The outer shell of a small DC motor also closes its magnetic circuit. Stations run rearwards from the shell's front end. A fixed magnet, 8 mm across, lies from 3 to 23 mm and sends 53 µWb round each side. Between magnet and shell turns a winding 9.6 mm across, from 2.6 to 25.2 mm.

A polymer front plate, 12.9 mm across, is moulded into the front end and must neither pull out nor turn. A brush holder, 12.1 mm across, sits from 27.1 to 31.95 mm; it is turned to time the brushes and then fixed for good. It has six notches, 60° apart, 1.1 mm wide and 0.4 mm deep, centred at 31.4 mm. The rear cap starts at 32.1 mm. Outside, 15 mm is free. A knock on the cap bends the front joint with 1.8 N·m. Indoor use; 5,000 a year.

The shell must carry flux, so it is mild steel S235. A 10 mm bore leaves the winding 0.2 mm of air, and a 13 mm outside gives a 1.5 mm wall. Over the magnet's 20 mm that is 53 / (1.5 × 20) = 1.8 T. A 1 mm wall would need 2.65 T, which mild steel cannot carry.

It is turned from tube. At the rear, a seat 12.2 mm across and 5 mm deep takes the holder and thins the wall to 0.4 mm. That is thin enough to stake: six dents, 0.25 mm deep, push metal into the holder's notches once the brushes are timed, with no screws.

At the front, the moulded plate fills a groove 0.8 mm wide behind a 0.6 mm lip, which stops it pulling out. Six scallops, 0.3 mm deep, stop it turning. Only the outside is painted, so the seats keep their size.

The model, in OpenSCAD:

```openscad
// Motor tube. Returns the magnet's flux, 53 uWb each way, at 1.8 T if only the wall
// beside the magnet carried it; dents at its rear rim lock the brush holder in.

$fn = 96;
eps = 0.01;

BODY_D = 13;
GEARHEAD_L = 24.2;
RING_L = 1.4;
MOTOR_L = 34.6;
PLATE_D = 12.9;
PLATE_L = 2.5;
EDGE = 0.1;  // broken edge at each seam
PRESS = 0.02;
TUBE_BORE = 10;
TUBE_SEAT_D = 12.2;
TUBE_SEAT_L = 5;
STAKES = 6;
STAKE_ANGLE = 15;
STAKE_FROM_RIM = 0.7;
STAKE_R = 0.55;
STAKE_DEPTH = 0.25;
// the front plate's hold in the tube
TUBE_LIP = 0.6;
TUBE_GROOVE_D = 10.8;
TUBE_GROOVE_W = 0.8;
// keep the tube from turning on the plate
SCALLOPS = 6;
SCALLOP_D = 1.5;
SCALLOP_DEPTH = 0.3;
SCALLOP_L = 1.8;
MOTOR_AT = GEARHEAD_L + RING_L;
TUBE_AT = MOTOR_AT + PLATE_L;
CAP_AT = MOTOR_AT + MOTOR_L;
TUBE_L = CAP_AT - TUBE_AT;
SCALLOP_R = (TUBE_BORE - SCALLOP_D) / 2 + SCALLOP_DEPTH;

// The motor tube before it is staked.
module tube_blank() {
    difference() {
        rotate_extrude()
            polygon([
                [TUBE_BORE / 2, 0],
                [PLATE_D / 2, 0],
                [BODY_D / 2, (BODY_D - PLATE_D) / 2],
                [BODY_D / 2, TUBE_L - EDGE],
                [BODY_D / 2 - EDGE, TUBE_L],
                [TUBE_SEAT_D / 2 + EDGE, TUBE_L],
                [TUBE_SEAT_D / 2, TUBE_L - EDGE],
                [TUBE_SEAT_D / 2, TUBE_L - TUBE_SEAT_L],
                [TUBE_BORE / 2, TUBE_L - TUBE_SEAT_L],
                [TUBE_BORE / 2, TUBE_LIP + TUBE_GROOVE_W],
                [TUBE_GROOVE_D / 2, TUBE_LIP + TUBE_GROOVE_W],
                [TUBE_GROOVE_D / 2, TUBE_LIP],
                [TUBE_BORE / 2, TUBE_LIP]
            ]);
        for (k = [0 : SCALLOPS - 1])
            rotate([0, 0, 360 * k / SCALLOPS])
                translate([SCALLOP_R, 0, -eps])
                    cylinder(d = SCALLOP_D, h = SCALLOP_L + eps);
    }
}

wall = (BODY_D - TUBE_SEAT_D) / 2;

module punches(r) {
    for (k = [0 : STAKES - 1])
        rotate([0, 0, STAKE_ANGLE + 360 * k / STAKES])
            translate([BODY_D / 2 + STAKE_R - STAKE_DEPTH, 0, TUBE_L - STAKE_FROM_RIM])
                sphere(r);
}

module bumps() {
    intersection() {
        punches(STAKE_R + wall);
        cylinder(d = TUBE_SEAT_D + PRESS, h = TUBE_L - EDGE / 4);
    }
}

difference() {
    union() {
        tube_blank();
        bumps();
    }
    punches(STAKE_R);
}
```
